The camera head of a drone hangs from two lengthwise rails. On each rail two clamp blocks, 184 mm apart, carry an inner strip that holds the head. Your part ties the same two blocks together on their outer faces and closes the sandwich.

Put the datum midway between the blocks, at the rail's height. Each block's face is 14 mm long and 44 mm high, centred at ±92 mm. M3 bolts pass through at ±17 mm height and draw the block's slit shut on the rail. Nothing else is near the outer side.

In a 3 g landing the head loads each rail with 105 N at two points 23 mm inside the clamps, 83 N of it at the front one. Assume your strip may have to carry it alone. It sits at the nose, so grams count. We need two a year, for outdoor use.

The load is small: the front clamp takes 75 N, which at 23 mm is 1.7 N m. A strip 3 mm thick and 30 mm high, with a 12 mm slot along its middle, sees about 4 MPa. The strip is therefore there to spread the bolts' pull and keep the blocks in line, and 5052-H32 sheet is ample.

It is 216 mm long. The ends are 44 mm high from 85 mm outward, so they cover each block's full face and both bolts. Between them the strip narrows to 30 mm, and three 40 × 12 mm slots take out more metal near the neutral axis. Holes are 3.4 mm and the end corners R8. Laser cutting gives the whole outline in one step. The holes and slots are the same about both centrelines, so one part fits either rail, either way round. Only the outline differs from top to bottom: the lower edge slopes to the waist between 85 and 78 mm, the upper one steps square at 85 mm.

The part in CadQuery (millimetres):

```python
"""Outer nose strip, drawn lying flat: x runs along the rail, y is the height, and the face z = 0 lies on the blocks."""

import cadquery as cq

METAL_T = 3
M3_CLEAR = 3.4
NOSE_CLAMP_Y = 92
STRIP_L = 216
STRIP_HALF = 22
NOSE_BOLT_Z = 17


def both_sides(half):
    """An outline that is symmetric about x = 0, from its right half."""
    return [*half, *[(-x, y) for x, y in reversed(half)]]


NOSE_BOLTS = [(y, z) for y in (-NOSE_CLAMP_Y, NOSE_CLAMP_Y) for z in (-NOSE_BOLT_Z, NOSE_BOLT_Z)]

end, waist = STRIP_L / 2, STRIP_HALF - 7

result = (
    cq.Workplane("XY")
    .polyline(both_sides([(78, -waist), (85, -STRIP_HALF), (end, -STRIP_HALF), (end, STRIP_HALF), (85, STRIP_HALF), (85, waist)]))
    .close()
    .extrude(METAL_T)
    .edges("|Z and (<X or >X)")
    .fillet(8)
    .faces(">Z")
    .workplane(origin=(0, 0, 0))
    .pushPoints(NOSE_BOLTS)
    .hole(M3_CLEAR)
    .faces(">Z")
    .workplane(origin=(0, 0, 0))
    .rarray(50, 1, 3, 1)
    .slot2D(40, 12)
    .cutThruAll()
)
```
